In two joints of a robot arm, an M5 screw on the axis draws a reducer's input cam toward the end of the motor's shaft. We need a part between them that sets the cam's depth.

Take the shaft's end as datum. In both joints the cam's flat web must stop 10.5 mm from it. The part sits inside a sleeve that turns with it; the sleeve's bore is 19 mm in one joint and 14 mm in the other. The motor shafts have the same two diameters and an M5 thread in the end. The screw pulls with about 6 kN, and the parts turn at up to 6,120 rpm in grease-tight surroundings. Each arm has both joints, so 1,200 are needed a year. One part for both would save a mix-up.

Both joints leave the same 10.5 mm, so one spacer can serve them if it fits the smaller bore. I make it 13.5 mm outside, which leaves 0.25 mm all round in the 14 mm sleeve. In the 19 mm sleeve it is held by the screw alone, through a 5.5 mm hole.

Only the length matters to the function. The part is turned from C45 bar, parted off and faced to length, then blackened.

Corners are broken by 0.5 mm, so the end faces run from 6.5 to 12.5 mm and have 90 mm². Under 6 kN they carry 67 MPa, which C45 bears without settling. An aluminium ring would save nothing that counts at this size.

The part in CadQuery (millimetres):

```python
"""Shaft spacer. Sets a wave generator's depth: the centre screw draws the generator's web onto it, and it onto the end of the motor's shaft."""

import cadquery as cq

CLEAR = {3: 3.4, 4: 4.5, 5: 5.5, 6: 6.6, 8: 9}  # ISO 273 medium
LEAD_IN = 0.5
J1_MOTOR_REACH = 35
J1_MOTOR_END_SCREW = 5
MOTOR_BACK = 18
J1_GEAR_WAVE_Z = 24
ADAPTER_FLANGE = 6
WAVE_WEB = 2.5
SPACER_D = 13.5

SPACER_L = MOTOR_BACK + J1_GEAR_WAVE_Z + ADAPTER_FLANGE - WAVE_WEB - J1_MOTOR_REACH

sleeve = (
    cq.Workplane("XY")
    .circle(SPACER_D / 2)
    .circle(CLEAR[J1_MOTOR_END_SCREW] / 2)
    .extrude(SPACER_L)
    .edges("%CIRCLE")
    .chamfer(LEAD_IN)
)

result = sleeve
```
